This shelf carries a chiller's tank (wet side, x > 4) and electrics. Origin: cabinet centre, front, floor; top surface z = 400.
- Bulkhead rear face y = 73.5: M4 at x = -60, 174, z = 429. Rear panel face y = 638.5: M4 at x = ±165, z = 410. Side frames x = ±186.6 outside, ±185.1 inside.
- M4 from above: partition x = -8, y = 140, 320, 610; relays x = -45, y = 410, 470, 515, 575.
- From below: tank M4, x = 85, 142, y = 287, 390, adjustable ±2.5 in y; power supply M3, x = -166.5, -89.5, y = 366.5, 483.5.
- Board standoffs (4.2 mm): x = -173, -23, y = 170, 280. Earth stud M4: (-160, 585).
- Lagged 31 mm hoses: (44, 530), (132, 322), (66, 598), (146, 583). Cable grommets, 20 mm: (-125, 318), (-40, 370). Cables tied down: along y at (-100, 146), (-68, 320); along x at (-105, 550).
- Filter drive: x < -80, y < 125.
- Load: 65 N equipment, 200 N through the partition.
- Spills must drain behind y = 558.5, clear of the pump's motor below. 2,000 yearly.

A tray in 1.5 mm galvanised sheet does this without paint, which also leaves bare metal for the earth stud. It is turret-punched and bent, since it has many holes and the volume is modest.

All four edges turn up. Sides and rear stand 19.5 mm high overall, and the front rises to z = 437 to take its screws. The rear lip spans 330 mm between screws. With 200 N at the partition's rear end and half the equipment, 232 N x 330 / 4 over 1.5 x 19.5² / 6 gives 201 MPa for the lip alone, and about 135 MPa with 15 mm of floor, against a usual yield near 250 MPa.

M4 screws from above go into extruded, tapped collars, because 1.5 mm is barely two M4 threads. The tank's screws pass 10 mm slots that run fore and aft. Two hoses pass 30 mm holes, which their 31 mm lagging plugs. The other two share an opening of 124 x 58 mm at the rear, where the wet side also drains. The front left corner is cut away for the filter drive, and lanced bridges take cable ties.

The model, in CadQuery:

```python
"""Shelf."""

from math import radians, sin
import cadquery as cq

SIDES = (-1, 1)
HALF = 190.5
DEPTH = 640
SKIN, SHEET = 1.2, 1.5
DIMPLE = 2.7
COLLAR = 1.3
FRAME = HALF - SKIN - DIMPLE
WALL_Y, REAR_Y = 72, DEPTH - SHEET  # bulkhead's front face, rear panel's inner face
SHELF_Z, SHELF_LIP = 400, 18
CLEAR = {3: 3.4, 4: 4.5, 5: 5.5, 6: 6.6}
CHANNEL_R = 30
LAND = 35
PUMP_IN_X = 115 + CHANNEL_R * sin(radians(LAND))
FOAM = 6
TANK_FEET = [(x, y) for x in (85, 142) for y in (287, 390)]  # the tank's screws
TANK_OUT = (PUMP_IN_X, 322)
HOSE_D = 19
HOSE_HOLE = (44, 530)
BOARD = (-98, 225)
BOARD_SIZE = (160, 120)
SUPPLY = (-128, 425)
RELAYS = [(-45, y) for y in (440, 545)]
EARTH = (-160, 585)
SPLASH_X = 4
GROMMET_D, BRIDGE = 20, (24, 5, 4)
SHELF_TIES = [(-100, 146), (-68, 320), (-105, 550)]
GROMMETS = [(-125, 318), (-40, 370)]

low, front, bend = SHELF_Z - SHEET, WALL_Y + SHEET, 2 * SHEET
half, lip, bay = FRAME - 3, SHELF_Z + SHELF_LIP, (-78, 127)  # the filter drive stands in the bay


def fold(plane, a, b, top_a, top_b, length):
    """Sheet bent up at both ends, with an inside radius of its own thickness."""
    return (
        plane.moveTo(a, top_a)
        .lineTo(a, low + bend)
        .tangentArcPoint((a + bend, low), relative=False)
        .lineTo(b - bend, low)
        .tangentArcPoint((b, low + bend), relative=False)
        .lineTo(b, top_b)
        .lineTo(b - SHEET, top_b)
        .lineTo(b - SHEET, low + bend)
        .tangentArcPoint((b - bend, SHELF_Z), relative=False)
        .lineTo(a + bend, SHELF_Z)
        .tangentArcPoint((a + SHEET, low + bend), relative=False)
        .lineTo(a + SHEET, top_a)
        .close()
        .extrude(length)
    )


def collars(body, plane, points, way, d=4):
    """Extruded and tapped holes."""
    length = way * (SHEET + COLLAR)
    body = body.union(plane.pushPoints(points).circle((d + SHEET) / 2).extrude(length))
    return body.cut(plane.pushPoints(points).circle(d / 2).extrude(length))


def bores(body, points, d):
    """Holes through the floor."""
    floor = cq.Workplane("XY", origin=(0, 0, SHELF_Z))
    return body.cut(floor.pushPoints(points).circle(d / 2).extrude(-SHEET))


def bridge(body, point, angle):
    """Lanced bridge for cable ties."""
    length, w, h = BRIDGE
    arch = [(-length / 2, 0), (h - length / 2, h), (length / 2 - h, h), (length / 2, 0)]
    strip = (
        cq.Workplane("XZ")
        .polyline(arch + [(x, z - SHEET) for x, z in arch[::-1]])
        .close()
        .extrude(w / 2, both=True)
    )
    window = cq.Workplane("XY").box(length, w, 2 * SHEET)
    at = (point[0], point[1], SHELF_Z)
    window, strip = (s.rotate((0, 0, 0), (0, 0, 1), angle).translate(at) for s in (window, strip))
    return body.cut(window).union(strip)


shelf = fold(
    cq.Workplane("XZ", origin=(0, REAR_Y - bend, 0)),
    -half, half, lip, lip, REAR_Y - front - 2 * bend,
)
shelf = shelf.union(fold(
    cq.Workplane("YZ", origin=(bend - half, 0, 0)),
    front, REAR_Y, 437, lip, 2 * (half - bend),
))
shelf = shelf.cut(
    cq.Workplane("XY")
    .box(bay[0] + half, bay[1] - front, 437 - low, centered=False)
    .translate((-half, front, low))
)
# hoses; the wet side drains here, behind the pump's motor
shelf = shelf.cut(
    cq.Workplane("XY")
    .box(168 - 44, 622 - 564, SHEET, centered=False)
    .translate((44, 564, low))
)
shelf = bores(shelf, [HOSE_HOLE, TANK_OUT], HOSE_D + 2 * FOAM - 1)  # the lagging plugs these

# Shelf front, shelf rear, splash wall and relay screws
shelf = collars(shelf, cq.Workplane("XZ", origin=(0, front, 0)), [(x, 429) for x in (-60, 174)], -1)
shelf = collars(shelf, cq.Workplane("XZ", origin=(0, REAR_Y, 0)), [(s * 165, SHELF_Z + 10) for s in SIDES], 1)
shelf = collars(
    shelf,
    cq.Workplane("XY", origin=(0, 0, SHELF_Z)),
    [(SPLASH_X - 12, y) for y in (140, 320, 610)] + [(x, y + s * 30) for x, y in RELAYS for s in SIDES],
    -1,
)

# Supply screws
shelf = bores(shelf, [(SUPPLY[0] + s * 38.5, SUPPLY[1] + t * 58.5) for s in SIDES for t in SIDES], CLEAR[3])
# Tank screws: the slots let the tank shift fore and aft
shelf = shelf.cut(
    cq.Workplane("XY", origin=(0, 0, SHELF_Z))
    .pushPoints(TANK_FEET)
    .slot2D(10, CLEAR[4], 90)
    .extrude(-SHEET)
)
shelf = bores(
    shelf,
    [(BOARD[0] + s * (BOARD_SIZE[0] / 2 - 5), BOARD[1] + t * (BOARD_SIZE[1] / 2 - 5)) for s in SIDES for t in SIDES],
    4.2,
)
shelf = bores(shelf, [EARTH], 4)
shelf = bores(shelf, GROMMETS, GROMMET_D)
for tie, angle in zip(SHELF_TIES, (90, 90, 0)):
    shelf = bridge(shelf, tie, angle)

result = shelf
```
